Behind the lifting motor of a wall printer's carriage, a support has to carry the motor's drive, its hood and the cable socket, and steady the motor's tail. Take x forward from the motor's rear end, depth inward from the gearbox mount's flat side face, and height from the motor's axis, which lies 50 mm deep. That face has M5 threads at x = 198 and 218, 7 mm up, and at x = 208, 29 mm up. The motor is 60 mm square. All items stand 48 mm below the axis: a saddle at x = 28 (M4, 28 and 74 deep), a socket block at x = -50 to -18, 94 to 124 deep (M4 at x = -42 and -26, 109 deep), the drive at x = -47.5 (M3, 22 and 82 deep), and the hood (M3 at x = -84, 22 and 88 deep, and x = -11, 88 deep). Keep within 135 mm of depth. The load is 30 N near x = -47; 200 a year.

Everything stands on one level under the motor, while the only fixing is an upright face far ahead. A floor and a side wall from one folded sheet join the two: 5052-H32, 4 mm thick, laser cut and bent once with a 4 mm inside radius.

The wall lies flat on the mount, under three M5 screws. There it is 48 mm high; toward the rear it drops below the motor's axis and runs on along the floor as a stiffening rib. The load bends it by 30 N × 245 mm = 7.4 N m, about 5 MPa on a 4 × 48 mm section. The saddle ties the tail end to the motor as well.

The floor ends at x = 95 and has a tab that reaches in to 124 mm for the socket block only. Saddle and socket block are screwed from below, with countersunk heads. Drive and hood are screwed from above into M3 threads in the 4 mm floor.

The model, in build123d:

```python
"""Rear arm. A folded tray that reaches back under the scan motor, which lifts the carriage, and carries its drive.
x is the brief's; the brief's depth is 204 - y, and its height from the motor's axis is z - 45."""

import math
from typing import NamedTuple
from build123d import *

PX = (1, 0, 0)
PY = (0, 1, 0)
NY = (0, -1, 0)
PZ = (0, 0, 1)
NZ = (0, 0, -1)
CUT = Mode.SUBTRACT
FOOT = (Align.CENTER, Align.CENTER, Align.MIN)
PITCH = {2.5: 0.45, 3: 0.5, 4: 0.7, 5: 0.8, 6: 1, 8: 1.25, 10: 1.5}
TAP_DRILL = {2.5: 2.05, 3: 2.5, 4: 3.3, 5: 4.2, 6: 5, 8: 6.8, 10: 8.5}
CLEARANCE = {2.5: 2.9, 3: 3.4, 4: 4.5, 5: 5.5, 6: 6.6, 8: 9}
COUNTERBORE = {3: 6.5, 4: 8, 5: 10, 6: 11, 8: 14}
PLATE_Y = (-20, 204)
MOUNT_Y = (124.5, PLATE_Y[1])
TRAY_X, TRAY_Y, TRAY_Z, TRAY_T = (-90, 95), 110, -7, 4
TRAY_WALL = [(-90, 35), (20, 35), (65, 88), (228, 88), (228, 40), (130, 40), (95, 5)]
BOX_X = (-90, -5)
BOX_Y = (TRAY_Y, 194)
BOX_H = 46
SADDLE_X = (22, 34)
SOCKET_BLOCK_X = (-50, -18)
SOCKET_BLOCK_Y = (80, TRAY_Y)


def facing(at, way, x_dir=None):
    """A place at a point, with its z along way."""
    return Location(Plane(origin=at, x_dir=x_dir, z_dir=way))


def across(way, at):
    """The sketch plane square to an axis: y and z across x, x and z across y, x and y across z."""
    return {PX: Plane.YZ.offset(at), PY: Plane.XZ.offset(-at), PZ: Plane.XY.offset(at)}[way]


def pads(way, span, centres, size, radius=0, mode=Mode.ADD):
    """Extrudes rectangles with round corners along an axis; a radius of half the width gives slots."""
    with BuildSketch(across(way, min(span))) as sketch:
        with Locations(*centres):
            if radius >= min(size) / 2:
                SlotOverall(max(size), min(size), rotation=90 * (size[1] > size[0]))
            elif radius:
                RectangleRounded(*size, radius)
            else:
                Rectangle(*size)
    extrude(sketch.sketch, abs(span[1] - span[0]), dir=way, mode=mode)


def plate(way, span, u, v, radius=0, mode=Mode.ADD):
    """Extrudes one rectangle, given by its two spans."""
    pads(way, span, [(sum(u) / 2, sum(v) / 2)], (abs(u[1] - u[0]), abs(v[1] - v[0])), radius, mode)


def profile(way, span, corners, mode=Mode.ADD):
    """Extrudes a polygon along an axis; a third number rounds that corner."""
    with BuildSketch(across(way, min(span))) as sketch:
        Polygon(*[c[:2] for c in corners], align=None)
        for u, v, radius in (c for c in corners if len(c) == 3):
            fillet(sketch.vertices().sort_by_distance((u, v, 0))[0], radius)
    extrude(sketch.sketch, abs(span[1] - span[0]), dir=way, mode=mode)


CAP = "ISO4762"
BUTTON = "ISO7380"
SUNK = "ISO10642"
HERE = (Location(),)


class Screws(NamedTuple):
    """A pattern of like screws. grip: what they clamp; through: the tapped wall, if the hole passes it; sunk: depth of a counterbore."""
    kind: str
    d: float
    length: float
    way: tuple
    heads: list
    grip: float
    through: float = 0
    sunk: float = 0

    def places(self, frames=HERE, depth=0):
        """At each head, or so much deeper, with z along the shank."""
        return [f * facing(Vector(h) + Vector(self.way) * depth, self.way) for f in frames for h in self.heads]


def clear(screws, frames=HERE):
    """Clearance holes, countersunk or counterbored as the heads ask."""
    hole = CLEARANCE[screws.d] / 2
    with Locations(*screws.places(frames)):
        Cylinder(hole, screws.grip, align=FOOT, mode=CUT)
        if screws.kind == SUNK:
            Cone(1.12 * screws.d, hole, 1.12 * screws.d - hole, align=FOOT, mode=CUT)
    if screws.sunk:
        with Locations(*screws.places(frames, -screws.sunk)):
            Cylinder(COUNTERBORE[screws.d] / 2, screws.sunk, align=FOOT, mode=CUT)


def tap(screws, frames=HERE):
    """Tapped holes: through a wall, or blind with two spare pitches and the tap drill three beyond."""
    thread = screws.through or screws.length - screws.grip + 2 * PITCH[screws.d]
    with Locations(*screws.places(frames, screws.grip)):
        Cylinder(screws.d / 2, thread, align=FOOT, mode=CUT)
        if not screws.through:
            Cylinder(TAP_DRILL[screws.d] / 2, thread + 3 * PITCH[screws.d], align=FOOT, mode=CUT)


TRAY_SCREWS = Screws(BUTTON, 5, 10, NY, [(x, MOUNT_Y[1] + TRAY_T, z) for x, z in ((198, 52), (218, 52), (208, 74))], TRAY_T)
SADDLE_SCREWS = Screws(SUNK, 4, 12, PZ, [(sum(SADDLE_X) / 2, y, TRAY_Z) for y in (130, 176)], TRAY_T)
SOCKET_BLOCK_SCREWS = Screws(SUNK, 4, 12, PZ, [(x, sum(SOCKET_BLOCK_Y) / 2, TRAY_Z) for x in (SOCKET_BLOCK_X[0] + 8, SOCKET_BLOCK_X[1] - 8)], TRAY_T)
BOX_POSTS = [(BOX_X[0] + 6, BOX_Y[1] - 12), (BOX_X[0] + 6, BOX_Y[0] + 6), (BOX_X[1] - 6, BOX_Y[0] + 6)]
BOX_SCREWS = Screws(CAP, 3, 45, NZ, [(x, y, TRAY_Z + TRAY_T + BOX_H - 5) for x, y in BOX_POSTS], BOX_H - 5, TRAY_T, 5)
SERVO_DRIVE_AT = Pos(sum(BOX_X) / 2, sum(BOX_Y) / 2, TRAY_Z + TRAY_T)
SERVO_DRIVE_SCREWS = Screws(BUTTON, 3, 6, NZ, [(0, s * 30, 2) for s in (-1, 1)], 2, TRAY_T)


def channel(way, span, u, v, t, ends=(1, 1)):
    """A folded section: a floor at v[0] between u, legs up to v[1] at the ends named, inside radius t."""
    (u0, u1), (v0, v1) = u, v
    up = math.copysign(t, v1 - v0)
    left = [(u0 + t, v0 + up, t), (u0 + t, v1), (u0, v1), (u0, v0, 2 * t)] if ends[0] else [(u0, v0 + up), (u0, v0)]
    right = [(u1, v0, 2 * t), (u1, v1), (u1 - t, v1), (u1 - t, v0 + up, t)] if ends[1] else [(u1, v0), (u1, v0 + up)]
    profile(way, span, left + right)


wall, floor = (MOUNT_Y[1], MOUNT_Y[1] + TRAY_T), (TRAY_Z, TRAY_Z + TRAY_T)
with BuildPart() as arm:
    channel(PX, TRAY_X, (TRAY_Y, wall[1]), (TRAY_Z, TRAY_WALL[-1][1]), TRAY_T, (0, 1))
    profile(PY, wall, [(TRAY_X[0], TRAY_WALL[-1][1]), *[(*c, 5) for c in TRAY_WALL[:-1]], TRAY_WALL[-1]])
    plate(PZ, floor, SOCKET_BLOCK_X, (SOCKET_BLOCK_Y[0], TRAY_Y + 5), 2)
    for screws in (TRAY_SCREWS, SADDLE_SCREWS, SOCKET_BLOCK_SCREWS):
        clear(screws)
    tap(BOX_SCREWS)
    tap(SERVO_DRIVE_SCREWS, [SERVO_DRIVE_AT])

result = arm.part
```
